A release lever frees a pair of locking pliers when its end is pressed with a thumb or finger. The bare end is a sheet-metal edge, and new users don't know where to press. Design the cover for it.

- The lever is an upward-open channel of 1.2 mm sheet, 10.4 mm wide outside. It is about 7 mm deep 20 mm from its end, tapering to about 4 mm at the end.
- The last 26 mm of the lever stick out of the handle; the cover must stay clear of the handle's end.
- The handle is 14 mm wide, and the cover shouldn't stand out beyond it.
- Pressing force up to 100 N, with oily hands or gloves.
- It must not work loose, and must be seen at a glance.
- Needed: 100,000 a year.

Soft red PVC makes the pressing point visible and comfortable. I mould it straight over the lever's end. The plastic then lies on both faces of the sheet and round its edge, and no separate cap has to be pushed on or glued.

Soft PVC doesn't bond to bare steel, and the lever gets shallower toward its end, so on a plain lever only the plastic's shrinkage would keep the tip from sliding off. I therefore let the plastic join through the lever's floor, and ask the lever's designer for two 4 mm holes punched there, 8 and 16 mm from its end. The plastic fills them as it is moulded. Together the plugs have a section of 25 mm², which at about 6 MPa in shear holds 150 N, more than the full 100 N press turned lengthwise.

The tip is 25 mm long and takes in the last 22 mm of the lever, which keeps it clear of the handle. The skin is 1.5 mm at the sides, so the whole is 13.4 mm wide, inside the handle's 14 mm. It tapers from 10.6 mm high at the mouth to 7 mm at the nose, following the lever, and its outer edges are rounded by 2.6 mm for the thumb.

A groove 4.6 mm wide at its floor runs along the open side. Without it the channel would fill with a thick lump that shrinks and sinks. The groove opens upward, so the tool can draw that way.

The model, in CadQuery:

```python
"""Red tip, drawn from the middle of its mouth: x toward the nose, y toward the groove's open side.

The lever's own figures count x from a pivot far ahead of the tip; the lever ends at x = 194.5. tip_place sets the tip on it.
"""

from math import hypot
import cadquery as cq

lever_t, lever_half, heel_half, lever_r = 1.2, 5.2, 2.9, 3.5
lever_back = [(62, 4.4), (70, 1), (76, -0.2), (84, -0.2), (104, -1.2), (122, -2.95), (140, -4.9), (156, -7.4), (170, -10.4), (184, -14.4), (200, -20)]
lever_width = [(62, lever_half), (88, lever_half), (98, heel_half), (104, heel_half), (118, lever_half), (200, lever_half)]
lever_side = [(66, -25), (66, 6.5, 2), (71, 9, 5), (99.3, 6.5, 1), (98.3, 14, 1), (95.8, 14.2, 0.8), (93, 21.7, 1.2), (103.4, 23.5, 1.5), (105.3, 15.8, 10), (117, 6.6, 14),
              (146, 3, 120), (174, -3.6, 60), (194.5, -14.2, 1), (193, -25)]
tip_place = cq.Location((173.5, -7.3, 0), (0, 0, -22))
tip_length, tip_mouth, tip_nose, tip_skin, tip_r = 25, 10.6, 7, 1.5, 2.6
tip_floor, tip_hollow = 0.6, 4.6
plug_d, plugs_x = 4, (7, 15)  # the plastic joins through holes in the lever's floor, 16 and 8 from the lever's end
burr = 0.1  # the tip takes in the lever's trimmed edge
through = 15


def outline(corners, proud=0):
    wire = cq.Wire.makePolygon([cq.Vector(*c[:2]) for c in corners], close=True)
    for x, y, radius in (c for c in corners if len(c) > 2):
        corner = min(wire.Vertices(), key=lambda v: (v.Center() - cq.Vector(x, y)).Length)
        wire = wire.fillet2D(radius, [corner])
    if proud:
        wire = wire.offset2D(proud, "arc")[0]
    return cq.Sketch().face(wire)


def along(rows, x):
    """The smooth curve through rows (x, y), at x."""
    i = max(k for k in range(len(rows) - 1) if rows[k][0] <= x or k == 0)
    rates = [(b[1] - a[1]) / (b[0] - a[0]) for a, b in zip(rows, rows[1:])]
    slopes = [rates[0], *(2 * p * q / (p + q) if p * q > 0 else 0 for p, q in zip(rates, rates[1:])), rates[-1]]
    (x0, y0), (x1, y1) = rows[i:i + 2]
    t = (x - x0) / (x1 - x0)
    return y0 + (y1 - y0) * t * t * (3 - 2 * t) + (x1 - x0) * t * (1 - t) * (slopes[i] * (1 - t) - slopes[i + 1] * t)


def trough(back, width, corner, mouth, step, inset=0):
    """A channel's outside as a solid, from its back up to y = mouth; inset by the wall, the room inside it."""
    sections = []
    for x in range(back[0][0], back[-1][0] + 1, step):
        lean = [hypot(1, along(rows, x + 0.5) - along(rows, x - 0.5)) for rows in (back, width)]
        y, half, rim = along(back, x) + inset * lean[0], along(width, x) - inset * lean[1], mouth + inset
        points = [(x, rim, -half), (x, y, -half), (x, y, half), (x, rim, half)]
        section = cq.Wire.makePolygon([cq.Vector(*p) for p in points], close=True)
        back_corners = sorted(section.Vertices(), key=lambda v: v.Center().y)[:2]
        sections.append(section.fillet2D(min(corner - inset, half - 0.5), back_corners))
    return cq.Solid.makeLoft(sections)


def lever_form(inset=0):
    return trough(lever_back, lever_width, lever_r, 26, 2, inset)


def make_release_lever(proud=0):
    side = cq.Workplane("XY", origin=(0, 0, -through)).placeSketch(outline(lever_side, proud)).extrude(2 * through)
    return cq.Workplane(obj=lever_form()).cut(lever_form(lever_t)).intersect(side)


def tip_outside():
    half = lever_half + tip_skin
    profile = outline([(0, -tip_mouth / 2), (tip_length, -tip_nose / 2, 3.2), (tip_length, tip_nose / 2, 3.2), (0, tip_mouth / 2)])
    body = (
        cq.Workplane("XY", origin=(0, 0, -half))
        .placeSketch(profile)
        .extrude(2 * half)
        .faces("|Z")
        .edges("not <X")
        .fillet(tip_r)
    )
    # it follows the lever's channel
    hollow = outline([(tip_floor, -tip_hollow / 2, 1.5), (tip_mouth, -tip_hollow / 2 - 0.5), (tip_mouth, tip_hollow / 2 + 0.5), (tip_floor, tip_hollow / 2, 1.5)])
    return body.cut(cq.Workplane("YZ").placeSketch(hollow).extrude(tip_length))


lever = make_release_lever(burr).val().moved(tip_place.inverse)
holes = cq.Workplane("XZ", origin=(0, through, 0)).pushPoints([(x, 0) for x in plugs_x]).circle(plug_d / 2).extrude(2 * through)

result = tip_outside().cut(cq.Workplane(obj=lever).cut(holes))
```
